Seven lines run up the hollow middle of a robot's turning base: cables of 14, 11, 10, 10, 6 and 6 mm and an air hose of 8 mm. They must be gripped at both ends of the length that twists, so that no twist reaches their connectors. The same part is wanted at both ends.

- At the top it sits in a 51 mm bore, on a ledge whose opening is 48 mm wide, and also keeps out splashes.
- At the bottom two of them lie face to face in a pipe clip of 51 mm bore, 15 mm wide.
- The base turns 168° each way.
- The lines arrive with their plugs fitted, and these are larger than the lines.
- Oil and grease are about.
- Three per robot, 1,200 a year.

Plugs that are already fitted rule out threading the lines through closed holes. Each hole therefore has a slit to the rim, and the line is pressed in sideways.

The disc is 52 mm in diameter for a 51 mm seat. Squeezing it in shortens the rim by 3.1 mm, while the seven slits of 0.4 mm take up 2.8, so they close and the rubber grips. Holes are cut to the lines' own diameters.

I set the thickest cable opposite the small ones. At least 2.6 mm of rubber stays between neighbours and 3.8 mm at the rim, and every hole lies inside the 48 mm ledge.

At 8 mm thick, two fill the 15 mm clip and stand out slightly. NBR resists the oil, and a steel-rule die strikes outline, holes and slits from sheet in one blow. Its knives take no rubber out of the slits, so these come narrower than the 0.4 mm drawn and close all the sooner; 2.8 mm is the most that they can take up.

The model, in CadQuery:

```python
"""Harness grommet."""

import math
import cadquery as cq

GROMMET_SQUEEZE, GROMMET_SHEET, SLIT = 1, 8, 0.4


def make_grip(face, lines, thickness=GROMMET_SHEET, upright=False):
    """Rubber round lines (x, y, diameter). Each is laid in through a slit, outward or along y; squeezed into its seat, the rubber closes on them."""
    grip = face.extrude(thickness)
    for x, y, d in lines:
        angle = math.copysign(90, y) if upright else math.degrees(math.atan2(y, x))
        seat = cq.Workplane("XY").circle(d / 2).extrude(thickness)
        slit = cq.Workplane("XY").box(60, SLIT, thickness, centered=(False, True, False))
        grip = grip.cut(seat.union(slit).rotate((0, 0, 0), (0, 0, 1), angle).translate((x, y, 0)))
    return grip


TUBE_CABLES = [(-14, -6, 14), (-4, 7, 11), (5, 17, 8), (13, 7, 10), (19, -3, 6), (0, -14, 10), (12, -8, 6)]  # the three trunks, then power and encoder of J1 and J2: x, y, diameter
GUARD_BORE = 51
bore = GUARD_BORE
lines = TUBE_CABLES

result = make_grip(cq.Workplane("XY").circle((bore + GROMMET_SQUEEZE) / 2), lines)
```
